Four fins in an upright cross steady a towed body at up to 6 knots. We want a surface around their tips that adds steadying area in pitch and yaw alike and leaves no tip for a line to catch.

Datum: the hull's axis and the fins' trailing edges. The fins are 4 mm aluminium sheet, 300 mm long fore and aft. Each ends in a flat flange whose outer face touches radius 397.8, on a line 19 mm round from the fin's plane, counterclockwise seen from astern.

The two halves must together show at least 0.4 m² in plan. Overall width may not pass 900 mm. Snatches reach 5 g; the crew fends the tail off by hand; it lives in sea water. One a year.

Equal area in pitch and yaw, with no tips, means a plain cylinder. At 804 mm across and 300 long, each half shows 0.24 m² from above, 0.48 in all.

It is aluminium 5052-H32 like the fins, so the joint doesn't corrode as a pair of unlike metals. A 4 mm strip is laser-cut, rolled and welded at one seam. The inside radius of 398 leaves 0.2 mm over the fins' flat flanges.

Each fin is held by five 5 mm rivets, in 5.1 mm holes along the line where its flange touches. They run from 25 to 275 mm from the trailing edge, 62.5 apart. The ring weighs about 8 kg, so a 5 g snatch puts only 0.4 kN on all twenty.

Both rims are chamfered 0.5 mm inside and outside, since hands push there.

The model, in FreeCAD:

```python
"""Tail ring."""

import math
import FreeCAD as App
import Part
from FreeCAD import Vector

RING_D = 804
RING_T = 4
CHORD = 300
FIN_T = 4
FIN_HOLE = 19
RIVET_D = 5
RIVETS_X = (25, 87.5, 150, 212.5, 275)
RIM_BREAK = 0.5  # on both rims, where hands fend the tail off


def sin(a):
    return math.sin(math.radians(a))


def cos(a):
    return math.cos(math.radians(a))


def asin(v):
    return math.degrees(math.asin(v))


def chamfered_tube(d, wall, length):
    """Along x, with both rims broken inside and outside."""
    outer = d / 2
    inner = outer - wall
    b = RIM_BREAK
    profile = Part.makePolygon([
        Vector(b, inner, 0),
        Vector(length - b, inner, 0),
        Vector(length, inner + b, 0),
        Vector(length, outer - b, 0),
        Vector(length - b, outer, 0),
        Vector(b, outer, 0),
        Vector(0, outer - b, 0),
        Vector(0, inner + b, 0),
        Vector(b, inner, 0),
    ])
    return Part.Face(profile).revolve(Vector(0, 0, 0), Vector(1, 0, 0), 360)


RING_R = RING_D / 2 - RING_T
FIN_GAP = 0.2  # a flat flange inside a round ring
TIP_R = RING_R - FIN_GAP - FIN_T / 2
TIP_ANGLE = asin(FIN_HOLE / TIP_R)
QUARTERS = (0, 90, 180, 270)


def rivet_hole(x, angle):
    """Radially through the ring's wall, from inside it to outside it."""
    way = Vector(0, cos(angle), sin(angle))
    start = Vector(x, 0, 0) + way * (RING_R - RING_T)
    return Part.makeCylinder((RIVET_D + 0.1) / 2, 3 * RING_T, start, way)


ring = chamfered_tube(RING_D, RING_T, CHORD)
holes = [rivet_hole(x, turn + 90 - TIP_ANGLE) for turn in QUARTERS for x in RIVETS_X]

result = ring.cut(holes)
Part.show(result)
```
